Rain and sweat must stay out of a belt-worn electronics case, at the joint between its rim and its lid. The rim is 134 by 138 mm outside with corners of radius 6 and a 2 mm wall; from its centre, with y up, eight screws pass at (±61, 63), (±61, −5), (±61, −63) and (±20, 72), the first six in posts 9.4 mm across inside the rim and level with it, the last two in lugs 10 mm wide outside the rim. In both side walls a silicone socket seal 2 mm thick breaks the rim; its top is level with the rim and lies 1 to 3 mm in from the outer face. Round each screw a spacer 6 mm across holds the lid 1 mm off the rim; lid and case may sit a few tenths out of line, the lid is opened for service, and 20 are needed a year.

The spacers fix the joint at 1 mm, so I choose the thickness for the squeeze: 1.5 mm of closed-cell foam is pressed by a third. That takes up an uneven printed rim with little force on the lid. Solid rubber would push much harder between the screws and bow the lid.

The band is 3 mm wide and flush with the rim outside, so it covers both the 2 mm wall and the socket seals. When lid and case are 0.3 mm out of line, at least 1.7 mm of either is still covered between the screws. At each screw it grows into a ring 10 mm across with a 6.4 mm hole, 0.2 mm clear of the spacer. About 2.8 mm of the band is left unbroken there; at the lugs 1.8 mm of that lies on the wall, or 1.5 mm with the lid 0.3 mm out of line. On a post the ring has 1.5 mm to press on, or 1.2 mm out of line, to hold back water that creeps in along the screw.

It is cut in one piece by laser, so there is no joint to leak. A self-adhesive back holds it to the lid when the case is opened.

CAD program (OpenSCAD, mm):

```openscad
// Lid gasket. The origin is the rim's centre, and y points down.

$fn = 96;

PRINT_GAP = 0.2;
SPACER_D = 6;
REAR_W = 134;
REAR_H = 138;
REAR_R = 6;
DIVIDER_Y = 13;
LUG_X = 20;
LUG_OUT = 3;
LUG_D = 10;
GASKET_T = 1.5;
GASKET_W = 3;
REAR_SCREWS = [for (x = [-1, 1], y = [-1, 1]) [x * (REAR_W / 2 - 6), y * (REAR_H / 2 - 6)]];
LID_POSTS = concat(REAR_SCREWS, [for (i = [0, 2]) [REAR_SCREWS[i][0], DIVIDER_Y - 8]]);
LID_LUGS = [for (side = [-1, 1]) [side * LUG_X, -REAR_H / 2 - LUG_OUT]];
LID_SCREWS = concat(LID_POSTS, LID_LUGS);

module rounded_rectangle(w, h, r) {
    offset(r = r)
        square([w - 2 * r, h - 2 * r], center = true);
}

module gasket_pattern() {
    difference() {
        union() {
            difference() {
                rounded_rectangle(REAR_W, REAR_H, REAR_R);
                rounded_rectangle(REAR_W - 2 * GASKET_W, REAR_H - 2 * GASKET_W, REAR_R - GASKET_W);
            }
            for (p = LID_SCREWS)
                translate(p) circle(d = LUG_D);
        }
        for (p = LID_SCREWS)
            translate(p) circle(r = SPACER_D / 2 + PRINT_GAP);
    }
}

linear_extrude(height = GASKET_T)
    gasket_pattern();
```
